Behind the motor of a small wrist drive we need a shield that carries the rotor's rear bearing and separates the windings from the circuit board. Quantity: 600 a year.

Datum is the board's face toward the motor; distances run into the motor. The case has a 41 mm bore down to a step at 4.5 mm, where it narrows to 40.05. The shield must rest on that step, while an O-ring (38 mm inside, 1.5 mm cord) pushes shield and board apart. The board's thickness varies a little.

The bearing, 16 mm outside and 5 mm wide, lies from 3.3 to 8.3 mm, but the shaft sets its exact place. The windings start at 5.5 mm and leave a 28 mm opening. The rotor's wide part starts at 8.8 mm.

Three bare 1.2 mm phase pins pass through to the board, 15.9 mm from the axis and 20° apart. The rotor runs at up to 7,000 rpm.

The shield is a round plate with a hub, turned from 7075-T6 bar and drilled for the pins.

Its 40.96 mm rim centres it in the case and rests on the step. On the board's side the rim is cut back to leave 1.2 mm for the 1.5 mm cord. The O-ring is squeezed by 0.3 mm, holds the shield on its step and takes up the board's tolerance. A thin lip keeps the ring from slipping inward and stops 0.4 mm short of the board.

The plate is 2 mm thick and stays 1 mm from the windings. A 21 mm hub reaches through their opening to 8.3 mm and leaves 0.5 mm to the rotor.

The hub's 16.03 mm bore has no shoulder. The bearing is bonded where the shaft puts it, so errors in length don't load it endwise.

Each phase pin gets a 3.2 mm hole, which leaves 1 mm of air between the bare pin and the metal.

The model, in OpenSCAD:

```openscad
// Wrist back shield. z = 0 is the plate's face toward the board, and z points at the board. The board's own face, from which the brief measures, lies at z = 2.5; the motor lies toward -z.

$fn = 96;
eps = 0.01;

SLIP = 0.04;
LEAD_IN = 0.4;
BEARING_BOND = 0.03;

bearing_outside = 16;
motor_outside = 40;
motor_gap_d = 25.5;

O_RING_GROOVE = [2, 1.2];
SHIELD_T = 2;
SHIELD_RIM = 2.5;
SHIELD_BOSS = 3.8;
PHASE_ANGLES = [250, 270, 290];

shield_d = motor_outside + 1;
phase_pin_r = (motor_outside + motor_gap_d) / 4 - 0.5;
boss = -SHIELD_T - SHIELD_BOSS;
seat_d = bearing_outside + BEARING_BOND;

lip = shield_d - 2 * O_RING_GROOVE[0];
top = SHIELD_RIM - 0.4;
floor_z = SHIELD_RIM - O_RING_GROOVE[1];

module shield_profile() {
    polygon([
        [lip / 2 - 0.6, 0],
        [lip / 2 - 0.6, top],
        [lip / 2, top],
        [lip / 2, floor_z],
        [(shield_d - SLIP) / 2, floor_z],
        // From the inner face's edge to the mouth of the bearing's seat.
        [(shield_d - SLIP) / 2, -SHIELD_T],
        [(bearing_outside + 5) / 2, -SHIELD_T],
        [(bearing_outside + 5) / 2, boss],
        [seat_d / 2 + LEAD_IN, boss],
        [seat_d / 2, boss + LEAD_IN],
        [seat_d / 2, 0]
    ]);
}

module phase_pins() {
    for (angle = PHASE_ANGLES)
        rotate([0, 0, angle])
            translate([phase_pin_r, 0, -SHIELD_T - eps])
                cylinder(d = 3.2, h = SHIELD_T + 2 * eps);
}

difference() {
    rotate_extrude() shield_profile();
    phase_pins();
}
```
